Inside a cabinet, learners refill a screw feeder on the right; mains gear is on the left. Design the wall between them.

Datum: the wall's right face at mid-height; x forward from the cabinet's middle, y up, depth to the left.
- Height between rails 620 mm. Rear panel at x = -450, door latches at x = 416.
- M5 slots: floor rail, 16 mm deep; overhead cross rail, 121 mm deep. Under the cross rail sit 28 mm washers at x = -235 and -365, which must stay accessible.
- Air units, 1.1 kg together, hang on the right face by M4 screws: (335, 68 and 192), (270, 83 and 177), (210, 58 and 202).
- Cables cross in 40 mm grommets at (-290, 190), (-20, -100), (110, 235).
- M4 earth screw at (-380, 230).

Dry indoor air. Quantity: 100 a year.

This wall stands inside the cabinet and carries little, so it is 1.2 mm galvanised sheet, laser-cut and folded to a channel, without paint.

It runs from x = -445 to 410, which leaves 5 mm to the rear panel and 6 mm to the latches. At 619 mm high it has 1 mm of play under the rails. Both flanges point left and reach 14 mm past their slot's midline, so the lower is 30 mm deep and the upper 135 mm. The upper one thereby closes the gap between wall and cross rail. Each takes two M5 screws, at x = -150 and 300.

The flanges start at x = -215, 6 mm clear of the first washer. The price is an open strip over the wall's rear end.

An M4 thread would get less than two turns in this sheet, so the seven M4 places are 5.4 mm holes for clinch nuts.

The model, in build123d:

```python
"""Partition."""

import math
from build123d import *

PROFILE = 40
FRAME_H = 700
BAY_H = FRAME_H - 2 * PROFILE
PANEL_T = 1.5
BEND_R = 1.5
PANEL_PLAY = 1
DRAIN_AT = (60, -210)
GROMMET_D = 40
PARTITION_X, PARTITION_T, PARTITION_ENDS, PARTITION_FOLDS, PARTITION_SCREW_X = 16, 1.2, (-445, 410), (-215, 400), (-150, 300)  # its x runs to the front
PARTITION_GROMMETS, PARTITION_EARTH = [(-290, 190), (-20, -100), (110, 235)], (-380, 230)
AIR_UNITS = {"Valve block": ((-335, 130), (60, 110, 55)), "Dump valve": ((-270, 130), (40, 80, 55)), "Air regulator": ((DRAIN_AT[1], 130), (50, 130, 60))}  # place and size, on the feeder's side of the partition; seen from there, so this x runs to the rear
RISER_W = 230
RISER_T = 20
LEG_X = (RISER_W - RISER_T) / 2
ADD, CUT, COMMON = Mode.ADD, Mode.SUBTRACT, Mode.INTERSECT
UP = (0, 0, 1)
EAST = (1, 0, 0)
NORTH = (0, 1, 0)
SOUTH = (0, -1, 0)
STANDING, HANGING = (Align.CENTER, Align.CENTER, Align.MIN), (Align.CENTER, Align.CENTER, Align.MAX)
CLEARANCE = {3: 3.4, 4: 4.5, 5: 5.5, 6: 6.6, 8: 9}
CLINCH = {3: (4.2, 6.3, 1.5), 4: (5.4, 7.9, 2)}  # self-clinching nuts: hole, body, height


def polar(r, angle, centre=(0, 0)):
    return centre[0] + r * math.cos(math.radians(angle)), centre[1] + r * math.sin(math.radians(angle))


def spots(points, level, out=UP):
    """Places on a face that looks along out and lies at that level; the points are in the other two coordinates."""
    axis = [abs(v) for v in out].index(1)
    return [Plane(origin=(*p[:axis], level, *p[axis:]), x_dir=NORTH if axis == 0 else EAST, z_dir=out).location for p in map(tuple, points)]


def disc(d, z0, z1, at=((0, 0),), mode=ADD, on=Plane.XY):
    with Locations(*[on.location * Pos(x, y, z0) for x, y in at]):
        Cylinder(d / 2, z1 - z0, align=STANDING, mode=mode)


def block(x0, x1, y0, y1, z0, z1, r=0, mode=ADD, on=Plane.XY, taper=0):
    with BuildSketch(on.offset(z0)) as plan, Locations(((x0 + x1) / 2, (y0 + y1) / 2)):
        RectangleRounded(abs(x1 - x0), abs(y1 - y0), r) if r else Rectangle(abs(x1 - x0), abs(y1 - y0))
    extrude(plan.sketch, amount=z1 - z0, taper=taper, mode=mode)


def drilled(places, d, depth):
    with Locations(*places):
        Cylinder(d / 2, depth, align=HANGING, mode=CUT)


def flange(length, reach, depth, t, turn, shift=0):
    """A flange folded up from the edge that looks toward turn; its outside stands at reach."""
    outer = BEND_R + t
    side = Plane(origin=(*polar(shift, turn - 90), 0), x_dir=(*polar(1, turn), 0), z_dir=(*polar(1, turn - 90), 0))
    with BuildSketch(side) as section:
        with Locations((reach - outer, outer)):
            Circle(outer)
            Circle(BEND_R, mode=CUT)
            Rectangle(outer, outer, align=(Align.MIN, Align.MAX), mode=COMMON)
        with Locations((reach - t, outer)):
            Rectangle(t, depth - outer, align=(Align.MIN, Align.MIN))
    extrude(section.sketch, amount=length / 2, both=True)


def panel_screws(xs, low=PANEL_T, high=PANEL_T + PANEL_PLAY, depths=(PROFILE / 2, PROFILE / 2)):
    """Where screws bear on a panel's flanges, so far from the lower and the upper rail; depths count along z, which here runs to the left."""
    return spots([(x, depths[0]) for x in xs], low - BAY_H / 2, NORTH) + spots([(x, depths[1]) for x in xs], BAY_H / 2 - high, SOUTH)


def ears(units):
    return [(x, y + s * (size[1] / 2 + 7)) for (x, y), size in units.values() for s in (-1, 1)]


PARTITION_RAILS = (PARTITION_X, PARTITION_X + LEG_X)  # how far its flanges reach to the floor rail and to the left cross rail
PARTITION_HOLES = panel_screws(PARTITION_SCREW_X, PARTITION_T, PARTITION_T + PANEL_PLAY, PARTITION_RAILS)

(start, end), t = PARTITION_FOLDS, PARTITION_T
with BuildPart() as sheet:
    block(*PARTITION_ENDS, -BAY_H / 2, BAY_H / 2 - PANEL_PLAY, 0, t)
    for side, reach, rail_at in zip((-1, 1), (BAY_H / 2, BAY_H / 2 - PANEL_PLAY), PARTITION_RAILS):
        block(start - t, end + t, side * (reach - BEND_R - t), side * reach, 0, t, mode=CUT)
        flange(end - start, reach, rail_at + 14, t, side * 90, side * (start + end) / 2)
    drilled(PARTITION_HOLES, CLEARANCE[5], t)
    disc(GROMMET_D, 0, t, PARTITION_GROMMETS, CUT)
    disc(CLINCH[4][0], 0, t, [PARTITION_EARTH] + [(-x, y) for x, y in ears(AIR_UNITS)], CUT)

result = sheet.part
```
